Between a wave spring and a small ball bearing, this piece passes on the preload that keeps a reaction wheel's rotor from rattling at launch. Everything lies in a bore of 8.01 mm, with a 1.5 mm vent through the middle of its floor; from that floor, the spring (7.7 mm outside, 6.1 inside) fills the first 1.7 mm and presses with 15 N, and the bearing's outer ring, 8 mm across, begins at 2.5 mm, its shield recessed inside a diameter of 7.2 mm. The rotor weighs 0.147 kg; above 10 g it overcomes the spring and must then be stopped after 0.05 mm. The wheel works in vacuum, and six pieces are needed a year.

At 10 g the rotor pulls 0.147 x 98 = 14.4 N, just under the spring's 15 N. Beyond that the cup itself has to act as the stop.

It is turned from stainless 303 in one piece, with all its diameters on one axis. The disc is 7.96 mm across, so it slides in the bore with 0.05 mm. With its rim it is 0.8 mm high, which fills the space between spring and bearing.

A recess 7.3 mm across and 0.3 mm deep leaves a narrow rim. That rim presses only on the outer ring and can't touch the shield.

A spigot of 4.8 mm goes down through the spring with 0.65 mm a side. It is 1.65 mm long, so it stands 0.05 mm off the floor and lands there when the spring gives way. A 1.5 mm hole lets trapped air out.

The part in build123d (millimetres):

```python
"""Spring cup."""

from functools import cache
from build123d import *

BEARING = 8
PRELOAD_SPRING = (7.7, 6.1, 1.7)
ROTOR_LIFT = 0.05
SPRING_CUP, SPRING_CUP_DISC, SPRING_CUP_RIM, SPRING_CUP_SPIGOT = BEARING - 0.04, 0.5, (7.3, 0.3), 4.8
UP = (Align.CENTER, Align.CENTER, Align.MIN)
DOWN = (Align.CENTER, Align.CENTER, Align.MAX)


def drilled(places, d, depth):
    with Locations(*places):
        Cylinder(d / 2, depth, align=DOWN, mode=Mode.SUBTRACT)


SPRING_CUP_HEIGHT, SPRING_CUP_FOOT = SPRING_CUP_DISC + SPRING_CUP_RIM[1], ROTOR_LIFT - PRELOAD_SPRING[2]  # from the face that the spring bears on
WHEEL_VENT = 1.5


@cache
def make_spring_cup():
    with BuildPart() as part:
        Cylinder(SPRING_CUP / 2, SPRING_CUP_HEIGHT, align=UP)
        Cylinder(SPRING_CUP_SPIGOT / 2, -SPRING_CUP_FOOT, align=DOWN)
        drilled([Pos(0, 0, SPRING_CUP_HEIGHT)], *SPRING_CUP_RIM)
        drilled([Pos(0, 0, SPRING_CUP_DISC)], WHEEL_VENT, SPRING_CUP_DISC - SPRING_CUP_FOOT)
    return part.part


result = make_spring_cup()
```
